Design the piece that joins a lead screw's nut to a lifting carriage. Two are used in each machine, so 200 a year.

The screw stands upright; take its axis as datum. Its motor is at the foot, and its upper end is free. The carriage is a flat 3 mm sheet, parallel to the axis and 25 mm away. Screws come through it from the far side, at two holes 15 mm to each side of the axis.

The nut is brass, with a flange 22 mm across and 3.5 mm thick. Its barrel is 10.2 mm across and stands 10 mm above the flange. The flange has M3 holes on a 16 mm circle. A plastic case wall is 33 mm beyond the axis on the side away from the carriage.

The screw pushes up with at most 350 N. The nut must be replaceable without taking the carriage off. Damp air, slow movement.

With the nut's flange under the block, the lifted weight presses the block onto it. The two M3 screws only stop the nut from turning and dropping, and they come out from below when it wears. The flange can't pass up the bore and the motor is in the way below, so the block comes off too: prop the carriage, take out the M3 and M5 screws, lift the block off the screw and wind the nut off the top. The carriage stays on.

The block is 6061-T6, milled from below, faced on top, drilled and tapped from the carriage's side for the M5 screws, and anodised. It measures 40 × 44 × 16 mm: 25 mm from the axis to the carriage and 15 mm beyond, with the outer corners rounded to 10 mm. A plain 10.5 mm bore leaves the barrel a little play, and the flange gives the seat.

The lift force acts 25 mm from the carriage, so 350 N makes 8.75 N m of tilt. Two M5 threads at half height resist it on an 8 mm lever, with about 550 N each. That is little for M5, and the threads are 11 mm deep because they are in aluminium.

CAD program (CadQuery, mm):

```python
"""Nut block. About the lead screw's axis; its -x face lies on the carriage."""

import math
import cadquery as cq


def sin(degrees):
    return math.sin(math.radians(degrees))


def cos(degrees):
    return math.cos(math.radians(degrees))


def circle_of(diameter, count, start=0):
    return [(diameter / 2 * cos(start + 360 * k / count), diameter / 2 * sin(start + 360 * k / count)) for k in range(count)]


PITCH = {3: 0.5, 4: 0.7, 5: 0.8, 6: 1, 8: 1.25, 10: 1.5}
LIFT_X = 380
SCREW_X = 386
SLIDER_H = 19
CARRIER_X = LIFT_X - SLIDER_H
NUT_BLOCK, NUT_BLOCK_BOLTS, NUT_BLOCK_TAPS = (40, 44, 16), (-15, 15), {3: 9, 5: 11}
LEAD_NUT_BARREL = 10.2
LEAD_NUT_HOLES = circle_of(16, 2, 90)


def core_d(size):
    return round(size - PITCH[size], 1)


def tapped(size, plane, points, depth):
    """Blind threads; the core hole runs three pitches deeper."""
    starts = plane.pushPoints(points)
    threads = starts.circle(size / 2).extrude(depth, combine=False)
    cores = starts.circle(core_d(size) / 2).extrude(depth + 3 * PITCH[size], combine=False)
    return threads.union(cores)


NUT_BLOCK_BACK = CARRIER_X - SCREW_X

height = NUT_BLOCK[2]
nut_block = (
    cq.Workplane("XY")
    .box(*NUT_BLOCK, centered=(False, True, False))
    .translate((NUT_BLOCK_BACK, 0, 0))
    .edges("|Z and >X")
    .fillet(10)
    .cut(cq.Workplane("XY").circle((LEAD_NUT_BARREL + 0.3) / 2).extrude(height))
    .cut(tapped(3, cq.Workplane("XY"), LEAD_NUT_HOLES, NUT_BLOCK_TAPS[3]))
    .cut(
        tapped(
            5,
            cq.Workplane("YZ", origin=(NUT_BLOCK_BACK, 0, height / 2)),
            [(y, 0) for y in NUT_BLOCK_BOLTS],
            NUT_BLOCK_TAPS[5],
        )
    )
)

result = nut_block
```
